Under a robot's turning shoulder hangs a dog that meets a fixed post when the base axis overruns. Measure down from its seat, at the bottom of a 22 mm counterbore 1.5 mm deep in the aluminium shoulder; a 19 mm reamed hole goes 30.6 mm up from there. The dog's axis runs on a radius of 96 mm. The post stands on a radius of 95, is 18 mm across with its rubber sleeve, and its top passes 3.5 mm below the seat. Contact may not come before 170° of travel each way from the point opposite the post. The blow is 23 kN, sideways, at the dog's tip. A fixed collar of radius 85 lies inside its path, and the base's rim 23.5 mm below the seat. Output is 400 a year.

A round dog of 19 mm would touch the post too soon: 9 + 9.5 mm on a radius of 95 costs 11° and leaves 169°. Two milled flats bring it to 13 mm thick, and contact comes at 170.6°.

The tip is 15.5 mm below the seat. It overlaps the post by 12 mm and clears the base's rim by 8. The blow acts 13.5 mm below the collar, so the dog sees 23 kN × 13.5 mm = 310 N·m. The flattened section has a plastic modulus of about 700 mm³, and at 750 MPa it bears 525 N·m, so the dog stays whole. A cast aluminium lug of this thickness would not, so the piece is 42CrMo4, quenched and tempered.

The 30 mm shank is ground to 19.04 mm. Its press fit also keeps the flats facing the post. A 20.5 mm collar, 2 mm thick, sets the height. The inner side passes the fixed collar by 1.5 mm.

CAD program (FreeCAD, mm):

```python
"""Stop dog."""

import FreeCAD as App
import Part
from FreeCAD import Vector

Z = Vector(0, 0, 1)

LEAD = 0.5  # lead-in chamfer

STOP_D = 19
STOP_WELL = 21
DOG_HALF, DOG_TIP, DOG_SEAT, DOG_SHANK, DOG_COLLAR = 6.5, 206, 221.5, 30, 2  # half its thickness over the flats; its tip and seat above the underside of the robot's base; the lengths of shank and collar


def revolve_profile(profile):
    """Turns (radius, height) corners about z."""
    points = [Vector(0, r, z) for r, z in profile]
    return Part.Face(Part.makePolygon(points + points[:1])).revolve(Vector(0, 0, 0), Z, 360)


def stop_shank(length):
    """It is ground for a press fit, and ends in a collar on z = 0."""
    shank = (STOP_D + 0.04) / 2
    return [(STOP_D / 2 - 1, -length), (shank, 1 - length), (shank, 0), (STOP_WELL / 2 - 0.25, 0)]


def stop_dog_profile():
    """It hangs from the shoulder's floor, but is drawn tip up: z = 0 is its seat, and +z points down in the robot."""
    r, shank, top = STOP_D / 2, stop_shank(DOG_SHANK), DOG_SEAT - DOG_TIP
    return [*shank, (shank[-1][0], DOG_COLLAR), (r, DOG_COLLAR), (r, top - LEAD), (r - LEAD, top), (0, top), (0, -DOG_SHANK)]


def stop_dog_flats():
    """They meet the buffer, and the press holds them along the radius."""
    width, height = 30 - DOG_HALF, DOG_SEAT - DOG_TIP
    return [Part.makeBox(50, width, height, Vector(-25, y, DOG_COLLAR)) for y in (DOG_HALF, -30)]


def make_stop_dog():
    part = revolve_profile(stop_dog_profile())
    return part.cut(stop_dog_flats()).removeSplitter()


result = make_stop_dog()
Part.show(result)
```
